Wanted: the rib that stiffens the root of a coil car's saddle. One stands on each side of the middle, so 24 a year.

Heights are from the saddle's flat rim, lengths from its middle, along the centre line.
- The V's root has its back 101 mm from the rim, with a groove 10 wide.
- The seat for the lifting rod is a 50 mm plate, 15 to 65 from the rim. Its edge is at 127.5; it slides in sideways after the rib is standing.
- At the middle, a 68 spot face is cut in the seat's back through a 72 hole in the V.
- A block that holds a guide column starts at 300. An off-centre coil loads your end there with 7 kN m/0.12 m = 58 kN, up or down.
- An M18 sensor at 275 looks at the rim, to report the saddle down.

Expect scale dust and oil.

One flat piece can join the V's root, the rod's seat and the column block, so the rib is laser-cut from 25 mm S355 and welded in.

At the block it is the full 101 high. The 58 kN there gives 58,000/(25 × 101) = 23 MPa in shear. The full height also brings its edge level with the rim, where 25 mm of steel covers the 18 mm face of the sensor.

A slot of 52.2 takes the edge of the 50 mm seat. A tongue 36 high runs on between seat and V and a short nose lies beyond the seat, so both its faces can be welded. Rolled plate may come up to 1.7 thicker than its 50, and a slot of 50.5 would then be 1.2 too tight for the seat to slide in from the side. So the slot has room for the thickest plate and half a millimetre to slide: 50 + 1.7 + 0.5 = 52.2. The extra is on the nose's side, as the seat lies on the tongue. A true 50 leaves a gap of 2.2 under the nose, so the fillet welds there get a leg longer by the gap that the welder finds.

The tongue stops 36 from the middle. That is 2 clear of the spot face's edge and level with the edge of the hole in the V, so the cutter and the rod's screw still get through.

The model, in build123d:

```python
"""Rib, lying flat. Its slot takes the edge of the rod seat.
x runs from the saddle's middle, y from the back of the V's root to the rim at y = 101.
The heights among the constants start at the V's outer edges, 185 from the rim."""

from math import cos, radians, sin
from build123d import *

SADDLE_H = 185
VEE = 15  # slope of each coil plate
COIL_PLATE_W, COIL_PLATE_T = 250, 20
VEE_Z = COIL_PLATE_W * sin(radians(VEE))
COLUMN_X = 360
BLOCK_L = 120
ROD_SEAT_L, ROD_SEAT_TOP = 255, 170
ROD_SEAT_T = 50
SLOT_PLAY = 1.7 + 0.5  # rolled plate may come 1.7 thicker; the rest lets it slide in
ROD_SEAT_Z = ROD_SEAT_TOP - ROD_SEAT_T
RIB_T, RIB_NOSE_X = 25, 90
RIB_START_X = 36  # the ribs run on under the rod seat
RIB_Z = VEE_Z + COIL_PLATE_T * cos(radians(VEE))

end, slot = COLUMN_X - BLOCK_L / 2, ROD_SEAT_L / 2
with BuildPart() as rib:
    with BuildSketch():
        corners = [(RIB_START_X, RIB_Z), (end, RIB_Z), (end, SADDLE_H), (RIB_NOSE_X, SADDLE_H),
                   (RIB_NOSE_X, ROD_SEAT_TOP + SLOT_PLAY), (slot + 0.5, ROD_SEAT_TOP + SLOT_PLAY), (slot + 0.5, ROD_SEAT_Z), (RIB_START_X, ROD_SEAT_Z)]
        Polygon(*[(x, z - RIB_Z) for x, z in corners], align=None)
    extrude(amount=RIB_T)

result = rib.part
```
